To lock a folding grabber's hinge open and folded, something must bridge its two halves and draw back when a button pushes it 3 mm. Measured from the hinge's axis and the plane where the halves meet, the rear half has a 9.6 mm hub to slide on, a floor 10.7 mm deep and two slots 7.2 mm wide out to 14.1 mm radius, one at the top and one 175° clockwise from it, seen from the button; the front half has matching notches 4.2 mm deep, the upper one 7.1 mm wide and the lower one wider, and a coil spring of 14.2 mm outside diameter pushes from the floor. The button has two prongs, one in each notch, whose ends stop the spring's push 2.7 mm past the meeting plane. The hinge carries 3.6 N m, the halves are glass-filled nylon, rain gets in, and 200,000 a year are required.

Two teeth at 12 mm mean radius stand 2.7 mm past the meeting plane, so the 3 mm push brings them 0.3 mm clear. Each is 3.6 × 7 mm. If one takes the whole moment, 3,600 / 12 = 300 N, its shear is about 12 MPa.

A push that isn't quite central could tilt a flat plate and leave one tooth engaged. The pawl therefore has a 5.8 mm long bore on the hub, most of it in a 12 mm sleeve, which keeps it square. The sleeve stands inside the spring, and the spring's end sits in a 14.8 mm pocket round it.

It is moulded in glass-filled polyester. This takes up little water, so the 0.1 to 0.2 mm of play in the slots and the upper notch remains, and it slides on nylon as an unlike plastic. The teeth have slight draft, which also helps them to enter.

The model, in OpenSCAD:

```openscad
// Pawl. A sleeve on the hub keeps it square, so that both teeth go in together.

$fn = 96;

// degrees: on walls, on pins and in seats
DRAFT = 1;
PIN_DRAFT = 0.6;
PLAY = 0.2;
FOLD = 175; // degrees from open to folded, where the pawl locks again
HUB_D = 9.6;
PAWL_W = 7;
PAWL_R = 13.8;
PAWL_Z = -1;
PAWL_T = 3.8;
PAWL_HUB_R = 8.8;
PAWL_FLOOR = 1.3;
SLEEVE_D = 12;
SLEEVE_L = 5.8;
SLEEVE_CHAMFER = 0.3;
TOOTH_T = 3.6;
TOOTH_Z = 2.7;
LOCK_SPRING_OUTER = 14.2;
TEETH = [90, 450 - FOLD]; // a fold apart, so that the upper notch holds one of them closely at either end
PIN_LEAN = tan(PIN_DRAFT);
EPS = 0.01;

// A round post or pocket from z0 that narrows toward z1.
// The same cone can run on past either end, by before and after.
module post(d, z0, z1, draft = DRAFT, before = 0, after = 0) {
    height = abs(z1 - z0);
    lean = tan(draft);
    translate([0, 0, z0])
        mirror([0, 0, z1 < z0 ? 1 : 0])
            translate([0, 0, -before])
                cylinder(
                    h = before + height + after,
                    r1 = d / 2 + before * lean,
                    r2 = d / 2 - (height + after) * lean
                );
}

// A deep hole as a mould's pin leaves it: d at half its depth, with a chamfered mouth.
module cored(d, mouth_z, floor_z, chamfer) {
    mouth_d = d + abs(floor_z - mouth_z) * PIN_LEAN;
    chamfer_z = mouth_z + sign(floor_z - mouth_z) * chamfer;
    post(mouth_d, mouth_z, floor_z, PIN_DRAFT, EPS, EPS);
    post(mouth_d + 2 * chamfer, mouth_z, chamfer_z, 45, EPS, EPS);
}

// A plain hole from z0 up to z1, open at the bottom.
module hole(d, z0, z1) {
    translate([0, 0, z0 - EPS])
        cylinder(h = z1 - z0 + EPS, d = d);
}

// An arm along +x with its tooth on top, both widest where they meet.
module toothed_arm() {
    rise = TOOTH_Z - PAWL_Z;
    top = rise + EPS;
    bottom = PAWL_T + EPS;

    translate([0, 0, PAWL_Z])
        intersection() {
            // seen from the side
            rotate([90, 0, 0])
                linear_extrude(height = PAWL_W + 2, center = true)
                    polygon([
                        [PAWL_R - PAWL_W, 0],
                        [PAWL_R - PAWL_W + PAWL_T * PIN_LEAN, -PAWL_T],
                        [PAWL_R - PAWL_T * PIN_LEAN, -PAWL_T],
                        [PAWL_R, 0],
                        [PAWL_R - rise * PIN_LEAN, rise],
                        [PAWL_R - TOOTH_T + rise * PIN_LEAN, rise],
                        [PAWL_R - TOOTH_T, 0]
                    ]);
            // seen from the end
            rotate([90, 0, 90])
                linear_extrude(height = PAWL_R + 1)
                    polygon([
                        [-PAWL_W / 2, 0],
                        [-PAWL_W / 2 + bottom * PIN_LEAN, -bottom],
                        [PAWL_W / 2 - bottom * PIN_LEAN, -bottom],
                        [PAWL_W / 2, 0],
                        [PAWL_W / 2 - top * PIN_LEAN, top],
                        [-PAWL_W / 2 + top * PIN_LEAN, top]
                    ]);
        }
}

module pawl() {
    difference() {
        union() {
            difference() {
                union() {
                    post(2 * PAWL_HUB_R, PAWL_Z, PAWL_Z - PAWL_T);
                    for (angle = TEETH)
                        rotate([0, 0, angle])
                            toothed_arm();
                }
                hole(LOCK_SPRING_OUTER + 3 * PLAY, PAWL_Z - PAWL_T, PAWL_Z - PAWL_FLOOR);
            }
            post(SLEEVE_D, PAWL_Z - PAWL_FLOOR, PAWL_Z - SLEEVE_L, before = EPS);
        }
        cored(HUB_D + PLAY / 2, PAWL_Z - SLEEVE_L, PAWL_Z, SLEEVE_CHAMFER);
    }
}

pawl();
```
